A record turntable stands on three legs and is levelled at each of them. Design the piece between leg and shelf.

- The leg is 12 mm in diameter. Its lower end has an M8 coarse thread, 15.5 mm deep, on its axis.
- The leg's end face must be adjustable from 11.5 to 15 mm above the shelf, by hand and without tools.
- A self-adhesive felt pad, 19 mm across and 1.5 mm thick, goes underneath and touches the shelf.
- Load: up to 100 N downwards, when someone leans on the deck.
- Living room use; the piece can be seen under the deck.
- 1,200 a year.

The leg's thread decides the principle: a foot with its own M8 stud, which moves 1.25 mm a turn. It is turned from aluminium 6061 in one piece and anodised black.

The base is 20 mm across, so the 19 mm pad sits just inside its edge and fingers can turn it. A 14 mm collar, 9.5 mm above the base's underside, meets the leg's end when the foot is fully in. With the pad, that puts the leg 11 mm above the shelf. The stud then reaches 13.5 mm into the 15.5 mm thread and doesn't bottom. Unscrewed by 5 mm, the leg stands at 16 mm and 8.5 mm of stud is still inside.

A 6.2 mm neck between collar and thread lets the threading tool run out. It is the weakest section, and 100 N on its 30 mm² is 3.3 MPa. A narrow groove runs round the base.

The model, in FreeCAD:

```python
"""Foot, stud up; z = 0 is the base's underside, 1.5 above the shelf."""

import FreeCAD as App
import Part
from FreeCAD import Vector

FOOT_D = 20
FOOT_H = 7.5
FOOT_COLLAR = 9.5
FOOT_THREAD, FOOT_L = FOOT_COLLAR + 2.5, 23  # from fully in, the foot screws out by up to 5


def make_ring(outside, bore, thickness):
    return Part.makeCylinder(outside / 2, thickness).cut(Part.makeCylinder(bore / 2, thickness))


def edges_at(shape, z):
    return [e for e in shape.Edges if all(abs(v.Z - z) < 1e-6 for v in e.Vertexes)]


base = Part.makeCylinder(FOOT_D / 2, FOOT_H)
base = base.makeFillet(1, edges_at(base, FOOT_H))
base = base.makeChamfer(0.5, edges_at(base, 0))

collar = Part.makeCylinder(14 / 2, FOOT_COLLAR - FOOT_H, Vector(0, 0, FOOT_H))
collar = collar.makeChamfer(0.5, edges_at(collar, FOOT_COLLAR))

neck = Part.makeCylinder(6.2 / 2, FOOT_THREAD - FOOT_COLLAR, Vector(0, 0, FOOT_COLLAR))

stud = Part.makeCylinder(8 / 2, FOOT_L - FOOT_THREAD, Vector(0, 0, FOOT_THREAD))
stud = stud.makeChamfer(0.9, edges_at(stud, FOOT_L))

foot = base.multiFuse([collar, neck, stud])
foot = foot.cut(make_ring(FOOT_D, FOOT_D - 1, 1).translated(Vector(0, 0, 3)))

result = foot
Part.show(result)
```
